- Carries a six-axis arm on top of a mobile robot's tower.
- Datum: the arm's vertical axis; x across, y toward the back.
- Arm foot: 149 mm across, four M8 screws on a 132 mm circle at 45°, reaching 11 mm below the foot. Two 6 mm dowels on the same circle, on the x axis. The arm's wires come down on the axis.
- Tower top: 8 mm steel plate with M8 threads at x ±138, y −50 and +110. It has an opening 230 mm wide from y −48 to +100, right under the arm.
- A formed plastic cover lies flat on the deck, with room inside for ±204 by −98 to +148. Its M4 screws are at (±185, +80) and (±180, −77).
- A 22 mm hose ends at (−105, +65), in a fitting for a 28 mm hole that reaches 9 mm into the deck. Only its two leads go on down, through the tower's opening.
- The arm tips the foot with up to 150 N m in any direction.
- 60 a year.

The foot's screws lie over the tower's opening or at its edge, so this piece has to bridge it as a plate. I take 15 mm of 6061. If half of the 150 N m goes to each side over the foot's width, the stress is 75,000 / (149 × 15² / 6) = 13 MPa. The plate weighs about 3.5 kg, a third of the same plate in steel.

Tipped across a diagonal, one foot screw pulls 150 / 0.132 = 1.1 kN, which 11 mm of M8 thread in aluminium holds easily. The foot's threads go right through.

The cover lies flat on top, so the four tower screws sink into 15 mm counterbores, 8.5 mm deep, which leave 6.5 mm under the heads. The dowels press into holes 6 mm deep.

The outline, 402 × 223 mm with 16 mm corners, and the 40 and 28 mm holes are laser-cut. The screw holes are too narrow for a laser in 15 mm aluminium: the M4 threads start from 3.3 mm. They are drilled on the mill, together with the counterbores and dowel holes, and the four M8 and four M4 threads are tapped. A 40 mm hole on the axis passes the wires.

CAD program (build123d, mm):

```python
"""Arm deck. The arm's axis is at x = 0, y = 265; z = 0 is the underside."""

from math import radians, sin, tan
from build123d import *

CLEAR = {2.5: 2.9, 3: 3.4, 4: 4.5, 5: 5.5, 6: 6.6, 8: 9, 10: 11}
TIGHT = 0.03
ARM_Y = 265
FOOT_PCD = 132
FOOT_DOWEL = 6
DOWEL_SET = 6
FLANGE_X = 138
TOWER_W = 410
SHELL_T = 4
POST = 40
POSTS_Y = (215, 375)
DECK_T = 15
HOSE_HOLE = 28
HOSE_AT = (-105, 330)
TOWER_BOLTS, DECK_SINK = [(x, y) for x in (-FLANGE_X, FLANGE_X) for y in POSTS_Y], (15, 8.5)
HIGH = (Align.CENTER, Align.CENTER, Align.MAX)
CUT = Mode.SUBTRACT


def outline(corners, plane=Plane.XY):
    """A face through corners (a, b) or (a, b, radius)."""
    points, turns = [Vector(c[:2]) for c in corners], []
    for k, here in enumerate(points):
        radius = corners[k][2] if len(corners[k]) > 2 else 0
        back, ahead = ((points[n % len(points)] - here).normalized() for n in (k - 1, k + 1))
        half = radians(back.get_angle(ahead)) / 2
        turns.append((here + back * (radius / tan(half)), here + (back + ahead).normalized() * (radius / sin(half) - radius), here + ahead * (radius / tan(half))) if radius else (here,))
    edges = []
    for turn, following in zip(turns, turns[1:] + turns[:1]):
        edges += [Edge.make_three_point_arc(*turn)] if len(turn) > 1 else []
        if (following[0] - turn[-1]).length > 1e-6:
            edges.append(Edge.make_line(turn[-1], following[0]))
    face = Face(Wire(edges))
    return (face if face.normal_at().Z > 0 else -face).moved(plane.location)


def circle_of(count, pcd, z=0, phase=0):
    return [Rot(0, 0, phase + 360 * k / count) * Pos(pcd / 2, 0, z) for k in range(count)]


def on(plane, points):
    return [plane.location * Pos(*p) for p in points]


def drill(places, d, depth):
    with Locations(*places):
        Cylinder(d / 2, depth, align=HIGH, mode=CUT)


def block(x, y, z, radius=0, mode=Mode.ADD):
    """A box between limits, its upright edges rounded."""
    extrude(outline([(x[0], y[0], radius), (x[1], y[0], radius), (x[1], y[1], radius), (x[0], y[1], radius)], Plane.XY.offset(z[0])), z[1] - z[0], mode=mode)


def about(size, middle=0):
    return middle - size / 2, middle + size / 2


POST_FACE = TOWER_W / 2 - SHELL_T
DECK_SCREWS = [(x, 345) for x in (-185, 185)] + [(x, 188) for x in (-180, 180)]

top = Plane.XY.offset(DECK_T)
with BuildPart() as part:
    block(about(2 * POST_FACE), (172, POSTS_Y[1] + POST / 2), (0, DECK_T), 16)
    drill(on(top, TOWER_BOLTS), CLEAR[8], DECK_T)
    drill(on(top, TOWER_BOLTS), *DECK_SINK)
    drill(on(top, [(0, ARM_Y)]), 40, DECK_T)
    drill(on(top, [HOSE_AT]), HOSE_HOLE, DECK_T)
    drill([Pos(0, ARM_Y) * p for p in circle_of(4, FOOT_PCD, DECK_T, 45)], 8, DECK_T)
    drill([Pos(0, ARM_Y) * p for p in circle_of(2, FOOT_PCD, DECK_T)], FOOT_DOWEL - TIGHT, DOWEL_SET)
    drill(on(top, DECK_SCREWS), 4, DECK_T)

result = part.part
```
